- Hangs a cup rail under a beam of a vacuum gripper, near the beam's end.
- Beam and rail are 40 × 40 mm slotted profiles, parallel and level. M8 slot nuts fit the slot in the middle of each side.
- Datum: the beam's slot on its outer side. The rail's slot, on its inner side, lies 160 mm below.
- The rail may shift sideways to suit this part.
- The beam ends 35 mm beyond this part's centre line.
- Load: 1 kN down at the rail's centre, with stops of the robot included; also pushes along the rail.
- Indoors, with dust.
- Two per gripper, 600 a year.

The beam's outer side faces the rail's inner side, so a flat plate between them joins both with no bracket or bend.

I make it 10 mm thick, in 6061-T6. The rail's centre then hangs 25 mm outside the plate's middle, and 1 kN bends it with 25 N m. Across a row of two 9 mm holes, 42 × 10 mm remains, or 700 mm³: 36 MPa, well within this alloy.

The plate is 60 mm wide. Half of that is 30 mm, which stays on the beam with 5 mm to spare. Two screws in each slot, 28 mm apart, stop it from swinging when the rail is pushed lengthwise.

At 198 mm high, it covers both profiles to within 1 mm of their edges. Laser cutting gives the outline with its 4 mm corners, and a jig places the four holes.

CAD program (build123d, mm):

```python
"""Narrow upright. The origin is the middle of the face that bears on the beam, 80 mm below the beam's slot; y is up, z runs toward the rail."""

import math
from typing import NamedTuple
from build123d import *

UP = (0, 0, 1)
STOCK = 3  # machining stock on castings
CLEARANCE = {3: 3.4, 4: 4.5, 5: 5.5, 6: 6.6, 8: 9, 10: 11, 12: 13.5, 16: 17.5, 20: 22, 24: 26}
PROFILE = 40
DECK_T = 10
POST_L = 80
UPRIGHTS = {"Wide upright": (120, 170), "Narrow upright": (490, 60)}  # place along the beams, and width


def corners(centre, w, h):
    return [centre * Pos(i * w / 2, j * h / 2, 0) for i, j in ((-1, -1), (1, -1), (1, 1), (-1, 1))]


def rise(dz):
    return Pos(0, 0, dz)


def contour(points):
    """A face through (u, v) or (u, v, corner radius); a radius shrinks to the room that it has."""
    spots, edges, ends = [Vector(p[0], p[1]) for p in points], [], []
    for k, p in enumerate(spots):
        a, b = spots[k - 1] - p, spots[(k + 1) % len(spots)] - p
        half = math.radians(a.get_angle(b)) / 2
        if len(points[k]) < 3:
            ends.append((p, p))
            continue
        back = min(points[k][2] / math.tan(half), 0.49 * a.length, 0.49 * b.length)
        r, a, b = back * math.tan(half), a.normalized(), b.normalized()
        ends.append((p + a * back, p + b * back))
        edges.append(Edge.make_three_point_arc(ends[-1][0], p + (a + b).normalized() * (r / math.sin(half) - r), ends[-1][1]))
    edges += [Edge.make_line(ends[k - 1][1], ends[k][0]) for k in range(len(ends))]
    face = Face(Wire(edges))
    return face if face.normal_at().Z > 0 else -face


def oblong(w, h, r, x=0, y=0):
    return [(x + i * w / 2, y + j * h / 2, r) for i, j in ((-1, -1), (1, -1), (1, 1), (-1, 1))]


def spun(points, place=Location()):
    """A profile of (radius, z), revolved about z."""
    with BuildPart() as part:
        with BuildSketch(Plane.XZ):
            add(contour(points))
        revolve(axis=Axis.Z)
    return part.part.moved(place)


class Hole(NamedTuple):
    at: Location
    d: float
    depth: float
    pitch: float = 0  # tapped, to this depth
    through: bool = False
    ream: bool = False
    sink: float = 0  # countersink's diameter

    def drill(self):
        """Diameter and depth of the drill that goes first."""
        if self.pitch:
            return round(self.d - self.pitch + 1e-6, 1) if self.d < 14 else round(2 * (self.d - self.pitch)) / 2, self.depth + (0 if self.through else 3 * self.pitch)
        return round(self.d) - (0.3 if self.d <= 13 else 0.5) if self.ream else self.d, self.depth

    def solid(self):
        core, deep = self.drill()
        mouth = [(self.sink / 2, 0.01), (self.sink / 2, 0), (self.d / 2, (self.d - self.sink) / 2)] if self.sink else [(self.d / 2, 0.01)]
        foot = [(core / 2, -self.depth), (core / 2, -deep)] if deep > self.depth else [(core / 2, -deep)] * (self.ream and not self.through)
        return spun([(0, 0.01), *mouth, (self.d / 2, -self.depth), *foot, (0, -deep - (0 if self.through else 0.3 * core))], self.at)


class Round(NamedTuple):
    """A round cut from top to bottom; the metal starts at diameter air, and a boss may stay standing."""
    at: Location
    d: float
    top: float
    bottom: float
    air: float = 0
    boss: float = 0
    lead: float = 0
    fit: bool = False

    def solid(self):
        r, b, c = self.d / 2, self.boss / 2, self.lead
        if b:
            return spun([(b, self.bottom), (r, self.bottom), (r, self.top), *([(b - c, self.top), (b, self.top - c)] if c else [(b, self.top)])], self.at)
        return spun([(0, self.bottom), (r, self.bottom), *([(r, self.top - c), (r + c, self.top)] if c else [(r, self.top)]), (0, self.top)], self.at)


class Flat(NamedTuple):
    """A flat of w by h with round corners, cut down from top."""
    at: Location
    w: float
    h: float
    top: float = STOCK
    r: float = 9

    def solid(self):
        with BuildPart() as part:
            with BuildSketch():
                SlotOverall(self.w, self.h) if self.h == 2 * self.r else RectangleRounded(self.w, self.h, self.r)
            extrude(amount=self.top + 0.5)
        return part.part.moved(self.at)


def drilled(places, d, depth, through=True):
    return [Hole(p, d, depth, through=through) for p in places]


def cleared(places, m, depth):
    return drilled(places, CLEARANCE[m], depth)


def machined(blank, cuts):
    with BuildPart() as part:
        add(blank)
        for kind in (Flat, Round, Hole):
            if tools := [c.solid() for c in cuts if isinstance(c, kind)]:
                add(tools, mode=Mode.SUBTRACT)
    return part.part


class Plate(NamedTuple):
    """A flat piece: its outline (points, a face or a diameter), what is cut out of it, and what is drilled afterwards."""
    outline: object
    t: float
    holes: list = []  # (x, y, diameter)
    windows: list = []
    cuts: list = []

    def face(self):
        with BuildSketch() as flat:
            Circle(self.outline / 2) if isinstance(self.outline, (int, float)) else add(contour(self.outline) if isinstance(self.outline, list) else self.outline)
            for x, y, d in self.holes:
                with Locations((x, y)):
                    Circle(d / 2, mode=Mode.SUBTRACT)
            for window in self.windows:
                add(contour(window), mode=Mode.SUBTRACT)
        return flat.face()

    def part(self):
        with BuildPart() as part:
            extrude(self.face(), self.t, dir=UP)
        return machined(part.part, self.cuts)


BEAM_Z = -DECK_T - PROFILE / 2
CROSS_Z = BEAM_Z - PROFILE - POST_L
RAIL_Z = CROSS_Z - PROFILE


def upright_screws(name, place):
    """Two in the rail and two in the beam."""
    return corners(place, UPRIGHTS[name][1] - 32, BEAM_Z - RAIL_Z)


def upright(name):
    return Plate(oblong(UPRIGHTS[name][1], BEAM_Z - RAIL_Z + PROFILE - 2, 4), DECK_T, cuts=cleared(upright_screws(name, rise(DECK_T)), 8, DECK_T))


result = upright('Narrow upright').part()
```
